A humanoid on show is held up by a single upright post, and this part joins the post to the stand's base. The post is a stainless tube, 35 mm outside with a 3 mm wall. The base is a stainless disc 8 mm thick, with four M8 threads on a 90 mm circle round the post's axis.

The robot weighs 78 kg. Someone may push it with 150 N at 1,315 mm above the disc, from any side, and nothing may stay bent or work loose. The post has to stand square to the disc without adjustment. The joint is in plain view and is wiped down daily. The post never needs to leave this part, but the two together must come off the disc for transport. Ten a year.

A tube welded straight to a flat flange would put the whole push, 150 × 1.315 = 197 N m, into one weld with nothing behind it should it crack, and would pull it out of square. So I give the post a deep socket.

The foot is turned from 304 bar, which welds to the post, in two chuckings. The second holds the finished sleeve in soft jaws bored to fit, which makes socket and base square to each other. The bore is 35.4 mm and 56 mm deep. The post stands on a ledge at the bottom, where the bore narrows to 29 mm, the tube's own inside. The 0.4 mm of play would let the post lean by 0.4 / 56, or 7 mm in a metre, so it is clamped square to the base while it is tacked and welded. The play also keeps the socket from sharing the load: the weld at the rim, 64 mm up, takes 150 × 1.251 = 188 N m. It must run all round with a throat of 3 mm, and then sees 188,000 / (π × 17.5² × 3) = 65 MPa, a third of the 200 MPa or so at which 304 yields. Only if it cracked would the socket take over, with side forces of about 197 / 0.056 = 3.5 kN. The sleeve is 54 mm across.

The flange is 120 by 8 mm with four 9 mm holes. Tipping over its edge, the push loads each of the two far screws with about 1 kN, which M8 in 8 mm of steel takes easily. Outer edges are broken by 1 mm.

The part in build123d (millimetres):

```python
"""Post foot."""

import math
from build123d import *

CLEAR = {2: 2.4, 2.5: 2.9, 3: 3.4, 4: 4.5, 5: 5.5, 6: 6.6, 8: 9}
LEAD_IN = 0.4
X, Y, Z = Vector(1, 0, 0), Vector(0, 1, 0), Vector(0, 0, 1)
POST, POST_WALL = 35, 3
POST_FOOT = (120, 8, 54, 64, 90)  # flange, its thickness, sleeve, height, screw circle
DOWN = (Align.CENTER, Align.CENTER, Align.MAX)


def polar(radius, angle):
    return radius * math.cos(math.radians(angle)), radius * math.sin(math.radians(angle))


def circle_of(diameter, count, start=None):
    """Even places on a circle; without start they straddle the x axis."""
    return [polar(diameter / 2, (180 / count if start is None else start) + k * 360 / count) for k in range(count)]


def face_z(z, out=1):
    return Plane((0, 0, z), X, out * Z)


def spots(plane, points):
    """Places on a face; on face_z the points are (x, y)."""
    across = [axis for axis in (X, Y, Z) if abs(axis.dot(plane.z_dir)) < 0.5]
    return [Plane(plane.origin + across[0] * u + across[1] * v, plane.x_dir, plane.z_dir) for u, v in points]


def bore(places, d, depth):
    with Locations(*[place.location for place in places]):
        Cylinder(d / 2, depth, align=DOWN, mode=Mode.SUBTRACT)


def steps(*rings):
    """Points of a turned profile from (diameter, from z, to z) lengths, in order round it."""
    return [point for d, z0, z1 in rings for point in ((d / 2, z0), (d / 2, z1))]


def turned(points, edge=LEAD_IN, mode=Mode.ADD):
    """Revolves (radius, z) points about Z, with the square outside corners broken."""
    corners = [Vector(r, 0, z) for r, z in points]
    ring = list(zip(corners[-1:] + corners[:-1], corners, corners[1:] + corners[:1]))
    sense = sum(a.cross(b).Y for a, b, _ in ring)
    profile = []
    for before, here, after in ring:
        a, b = before - here, after - here
        square = abs(a.dot(b)) < 1e-6 and b.cross(a).Y * sense > 0 and here.X > 0 and min(a.length, b.length) > 2.4 * edge > 0
        profile += [here + a.normalized() * edge, here + b.normalized() * edge] if square else [here]
    revolve(Face(Wire.make_polygon(profile)), Axis.Z, mode=mode)


def post_foot_holes():
    return circle_of(POST_FOOT[4], 4)


flange, thickness, sleeve, height, _ = POST_FOOT
with BuildPart() as part:
    turned(steps((flange, 0, thickness), (sleeve, thickness, height), (POST + 0.4, height, thickness), (POST - 2 * POST_WALL, thickness, 0)), 1)
    bore(spots(face_z(thickness), post_foot_holes()), CLEAR[8], thickness)

result = part.part
```
